Children push a motorised toy along the floor, which would force its gears. A slipping coupling between the last gear and the axle must prevent that.

Datum: the axle's axis, with z = 0 at a 3.4 mm shoulder on the axle.
- From the shoulder on, the axle has a knurled 2.4 mm seat, 2.52 mm across the knurl. The part is fixed to it.
- The gear turns loose round the axle and carries a cup of 5.2 mm inner radius. The cup has ten notches, 0.3 mm deep, each with one steep flank and one long flat one. The drive pulls by the steep flanks. Seen from the fixed wall, the motor turns the cup anticlockwise.
- The cup's floor is at z = −0.1. A fixed wall stands at z = 2.95.
- It passes 17 mN m from the motor without slipping.
- It lets go below 28 mN m in either direction, click after click, without wearing out.
- Greased and enclosed. 100,000 a year.

Separate springs and balls would be slow to load by hand into a cup 10.4 mm across, so the part is its own spring. It is a 2.8 mm thick acetal disc with two long pawls freed by curved slots. Acetal takes repeated bending and slides well on the cup.

The pawls sit opposite each other. With ten notches both click together, and their side forces on the axle cancel. To let go, each tip must draw in by about 0.3 mm. Each pawl sweeps about 110 degrees and tapers from 1.35 mm at its root to 0.85 mm, which spreads the bending. The slots have round ends, so the roots have no sharp corner. I estimate 33 MPa at a click, and slip at 24 mN m driving and 23 mN m when pushed, to be tested. At 24 mN m each tip carries 24 / (2 × 5.35) = 2.2 N.

The tips are drawn 0.02 mm preloaded, against rattle. Moulding varies by more than that, so some parts will have a little play and rattle faintly. The slip torque varies too, with the 0.32 mm that a tip draws in from its free place. Tips 0.05 mm low slip at 24 × 0.27 / 0.32 = 20 mN m, and tips 0.05 mm high at 24 × 0.37 / 0.32 = 27.8 mN m, barely under the limit of 28. So tip and cup together must stay within 0.05 mm of the drawing, and the slip test must include parts from both ends of that spread. The 2.38 mm bore presses onto the knurl.

The disc goes on either way up, but works only one way. Turned over, its pawls are pushed toward their roots by the steep flanks, which forces the tips outward, and the coupling locks in that direction. The two faces are otherwise alike, so a sunk dot, 1 mm across and 0.3 mm deep, marks the one at z = 2.8, in the solid part between the pawls; that face goes away from the shoulder. There it looks out of the cup's open end, so a disc that was pressed on wrongly can still be seen before the axle goes in against the wall.

The part in CadQuery (millimetres):

```python
"""Clutch. Two long pawls, freed by round-ended slots. The drive pulls them by the notches' steep flanks, and they let go at 24 mN m.
A toy that is pushed forward loads the flat flanks, which let go at about 23. A click bends a pawl to 33 MPa."""

import math
import cadquery as cq

CLUTCH_SEAT = 2.4
PRESS = 0.02  # on the plain seat; its knurl stands 0.12 larger, so it bites in
CLUTCH_W = 9.2
CLUTCH_END = 12
CUP_OUT = 6.5
CUP_R = 5.2
NOTCH_DEPTH = 0.3
PAWLS, PAWL_R, PAWL_WIDTHS, PAWL_SLOT, PAWL_ARC, PAWL_PRELOAD = 2, 4.9, (1.35, 1.1, 0.85), 1.3, 110, 0.02  # each tapers from its root to its tip
MARK_D, MARK_DEPTH, MARK_R, MARK_ANGLE = 1, 0.3, 3.6, 42  # a sunk dot between the pawls, on the face away from the shoulder


def polar(r, angle):
    return r * math.cos(math.radians(angle)), r * math.sin(math.radians(angle))


def bore(d, length):
    """A shaft's hole with a lead-in at each end."""
    points = [(0, 0), (d / 2 + 0.2, 0), (d / 2, 0.3), (d / 2, length - 0.3), (d / 2 + 0.2, length), (0, length)]
    return cq.Workplane("XZ").polyline(points).close().revolve(360, (0, 0), (0, 1))


def arc_slot(points, width, height):
    """A round-ended slot along the arc through three points."""
    points = [cq.Vector(*point) for point in points]
    centre = cq.Edge.makeThreePointArc(*points).arcCenter()
    inner, outer = (
        [(point + (point - centre).normalized() * side).toTuple()[:2] for point in points]
        for side in (-width / 2, width / 2)
    )
    return (
        cq.Workplane("XY")
        .moveTo(*outer[0])
        .threePointArc(outer[1], outer[2])
        .tangentArcPoint(inner[2], relative=False)
        .threePointArc(inner[1], inner[0])
        .tangentArcPoint(outer[0], relative=False)
        .close()
        .extrude(height)
    )


gap = 14  # degrees from a pawl's tip to the slot that ends it
thickness = CLUTCH_END - CLUTCH_W

line = [polar(PAWL_R - width - PAWL_SLOT / 2, angle) for width, angle in zip(PAWL_WIDTHS, (-PAWL_ARC, (gap - PAWL_ARC) / 2, gap))]
slot = arc_slot(line, PAWL_SLOT, thickness)

slot_r = PAWL_R - PAWL_WIDTHS[-1] - PAWL_SLOT / 2
way_out = (
    cq.Workplane("XY")
    .center((slot_r + CUP_OUT) / 2, 0)
    .rect(CUP_OUT - slot_r, PAWL_SLOT)
    .extrude(thickness)
    .rotate((0, 0, 0), (0, 0, 1), gap)
)

tooth = (
    cq.Workplane("XY")
    .polyline([polar(PAWL_R - 0.3, -5), (CUP_R + NOTCH_DEPTH + PAWL_PRELOAD, 0), polar(PAWL_R + 0.1, 5), polar(PAWL_R - 0.3, 5)])
    .close()
    .extrude(thickness)
)

clutch = cq.Workplane("XY").circle(PAWL_R).extrude(thickness)
for turn in range(0, 360, 360 // PAWLS):
    clutch = (
        clutch
        .cut(slot.rotate((0, 0, 0), (0, 0, 1), turn))
        .cut(way_out.rotate((0, 0, 0), (0, 0, 1), turn))
        .union(tooth.rotate((0, 0, 0), (0, 0, 1), turn))
    )
clutch = clutch.cut(bore(CLUTCH_SEAT - PRESS, thickness))

# turned over, the clutch would lock
mark = cq.Workplane("XY", origin=(0, 0, thickness)).moveTo(*polar(MARK_R, MARK_ANGLE)).circle(MARK_D / 2).extrude(-MARK_DEPTH)
result = clutch.cut(mark)
```
